This is the swinging half of a padlock hasp on a chest. From the pin's axis, which is level:
- The lid's front edge is 8 mm behind. Its underside is 22 mm below.
- The chest's front is 24 mm behind, with a 2 mm staple plate on it.
- The staple is an upright loop of 4 mm wire, 16 mm tall outside, centred 114 mm below. It stands 19 mm off the front.

The lid's fixed knuckle, 12 mm wide, sits at the middle of the pin. The pin is a slotted spring pin, 4.5 mm nominal and 26 mm long, to be squeezed in a 4.5 mm bore so that the tongue stays where it is put.

Shut, the tongue lies over the staple, and a padlock in front traps it. A finger swings it out by its tip, clear of lid and staple. Pulling at the locked lid loads it with 200 N. Indoors, on show; 600 a year.

The staple sits well behind the pin, under the lid's overhang, so the tongue hangs straight past the lid's edge and then steps in by 15 mm. The step's upper face is 30 mm from the axis and the lid's lower corner only 24 mm, so it clears at every angle.

The step costs strength. Under 200 N the lower bend lies 13 mm off the line of pull, which gives about 155 MPa in 2 mm sheet 26 mm wide. I use S355, laser cut, curled, and bent on a brake.

Two outer knuckles, 13.6 mm apart, straddle the fixed one. Their 4.5 mm bores are masked from the powder coat so that the pin grips evenly.

The slot is 27 × 7 mm, for a staple 16 × 4 mm. Its lower end has 2 mm of play before it catches the wire. The tongue narrows to 19 mm at the slot, which leaves 6 mm of metal each side, and ends 128 mm below the axis.

The part in CadQuery (millimetres):

```python
"""Hasp tongue. The pin's axis is the X axis; down is -Y, and the chest lies behind, toward -Z."""

import math

import cadquery as cq

SHEET, BEND_R, STRAP_W = 2, 2, 26
HALF = STRAP_W / 2
PIN_D = 4  # of the lid's hinges, whose knuckles are curled to the same bore
BORE_R = PIN_D / 2 + 0.25  # here a 4.5 mm bore, bare of powder coat, for the spring pin
KNUCKLE_R, CURL = BORE_R + SHEET, 295
KNUCKLE_W, KNUCKLE_GAP = 12, 0.8  # the middle knuckle and the play beside it
FORK_W, SHOULDER = KNUCKLE_W + 2 * KNUCKLE_GAP, KNUCKLE_R + KNUCKLE_GAP
STEP_DROP, STEP_IN = 32, 15  # the tongue steps in under the overhang
TONGUE_L = 128
TONGUE = [(HALF, -SHOULDER, 0), (HALF, 66, 200), (9.5, 104, 100), (9.5, TONGUE_L, 5)]
SLOT_AT, SLOT_L, SLOT_W = 111, 27, 7

drop, turn = STEP_DROP - SHEET - BEND_R, SHEET + 2 * BEND_R
outer_r = BEND_R + SHEET
curl_y, curl_z = math.sin(math.radians(CURL)), -math.cos(math.radians(CURL))

# The bent sheet from the side: the curl round the pin, the step and the tongue
sheet = (
    cq.Workplane("YZ")
    .moveTo(0, -BORE_R)
    .threePointArc((0, BORE_R), (BORE_R * curl_y, BORE_R * curl_z))
    .lineTo(KNUCKLE_R * curl_y, KNUCKLE_R * curl_z)
    .threePointArc((0, KNUCKLE_R), (0, -KNUCKLE_R))
    .lineTo(-drop, -KNUCKLE_R)
    .tangentArcPoint((-BEND_R, -BEND_R))
    .line(0, turn - STEP_IN)
    .tangentArcPoint((-outer_r, -outer_r))
    .lineTo(-TONGUE_L, -KNUCKLE_R - STEP_IN)
    .line(0, SHEET)
    .lineTo(-drop - turn, -KNUCKLE_R - STEP_IN + SHEET)
    .tangentArcPoint((BEND_R, BEND_R))
    .line(0, STEP_IN - turn)
    .tangentArcPoint((outer_r, outer_r))
    .close()
    .extrude(STRAP_W, both=True)
)

# A symmetric plate with rounded corners
points = [(-x, -s) for x, s, _ in TONGUE] + [(x, -s) for x, s, _ in reversed(TONGUE)]
outline = cq.Sketch().polygon(points + points[:1])
for _, s, radius in TONGUE:
    if radius:
        corners = cq.selectors.BoxSelector((-STRAP_W, -s - 0.001, -1), (STRAP_W, -s + 0.001, 1))
        outline = outline.vertices(corners).fillet(radius).reset()

plate = (
    cq.Workplane("XY", origin=(0, 0, -2 * STEP_IN))
    .placeSketch(outline)
    .extrude(3 * STEP_IN)
)

slot = (
    cq.Workplane("XY", origin=(0, -SLOT_AT, -2 * STEP_IN))
    .slot2D(SLOT_L, SLOT_W, 90)
    .extrude(3 * STEP_IN)
)

# The fork leaves two outer knuckles
fork = cq.Workplane("XY").box(FORK_W, 2 * SHOULDER, 2 * SHOULDER)

result = sheet.intersect(plate).cut(slot).cut(fork)
```
